Mounted on an upright plate at a drone's nose, this bracket holds a wall radar of 85 g with a small camera of 18 g above it. From the middle of the plate's lower edge, x runs sideways, y up and z forward from its face. The plate has 3.4 mm holes at x ±10, y 45 and at x ±9, y 97; the second pair lines up with M3 threads in the camera's back, which is 28 mm wide and 18 mm high. The radar is 50 mm wide, fills y 30 to 78 and z 9 to 31, and has M3 threads in both sides at y 36 and 73, z 21. Nothing may stand ahead of its front face. Cooling slots in the plate begin at x ±38. Spray and vibration; 300 a year.

The radar is held by its sides and the camera by its back, so a U of sheet serves both. I laser-cut it from 2 mm 5052, which bends well and resists wet, and fold it twice with a 2 mm inside radius.

The flanges are 50 mm apart inside, to fit the radar. The bracket is thus 54 mm wide, and stays 11 mm clear of the plate's slots. They reach 29 mm forward, so the radar's face stands 2 mm ahead of them with a free view.

Behind the radar 7 mm stays open above the web, enough for the 4 mm high lock nuts of the two bolts at y 45. The web runs from y 28 to 108, which backs the whole camera. Its screws pass through plate and bracket together. All holes are 3.4 mm, two of them in each flange for the radar.

The part in CadQuery (millimetres):

```python
"""Radar bracket. It lies on the upright plate's face, z = 0, and x and y run from the middle of that plate's lower edge."""

import cadquery as cq

CLEAR = {3: 3.4, 4: 4.5, 5: 5.5, 6: 6.6}
RADAR = (50, 22, 48)
BRACKET_T, BRACKET_R, BRACKET_Z, BRACKET_H, BRACKET_DEPTH = 2, 2, 28, 80, 29
RADAR_SCREWS, RADAR_SCREW_OUT = (36, 73), 21
BRACKET_BOLTS, CAMERA_SCREWS = [(-10, 45), (10, 45)], [(-9, 97), (9, 97)]


def channel(width, height, t, r, length):
    """A U of sheet with its web on z = 0 and its flanges toward +z."""
    outer = (
        cq.Workplane("XY")
        .box(width, length, height, centered=(True, False, False))
        .faces("<Z").edges("|Y").fillet(r + t)
    )
    inner = (
        cq.Workplane("XY", origin=(0, 0, t))
        .box(width - 2 * t, length, height, centered=(True, False, False))
        .faces("<Z").edges("|Y").fillet(r)
    )
    return outer.cut(inner)


BRACKET_W = RADAR[0] + 2 * BRACKET_T

bolt_holes = (
    cq.Workplane("XY")
    .pushPoints(BRACKET_BOLTS + CAMERA_SCREWS)
    .circle(CLEAR[3] / 2)
    .extrude(BRACKET_T)
)
radar_holes = (
    cq.Workplane("YZ")
    .pushPoints([(y, RADAR_SCREW_OUT) for y in RADAR_SCREWS])
    .circle(CLEAR[3] / 2)
    .extrude(BRACKET_W, both=True)
)

result = (
    channel(BRACKET_W, BRACKET_DEPTH, BRACKET_T, BRACKET_R, BRACKET_H)
    .translate((0, BRACKET_Z, 0))
    .cut(bolt_holes)
    .cut(radar_holes)
)
```
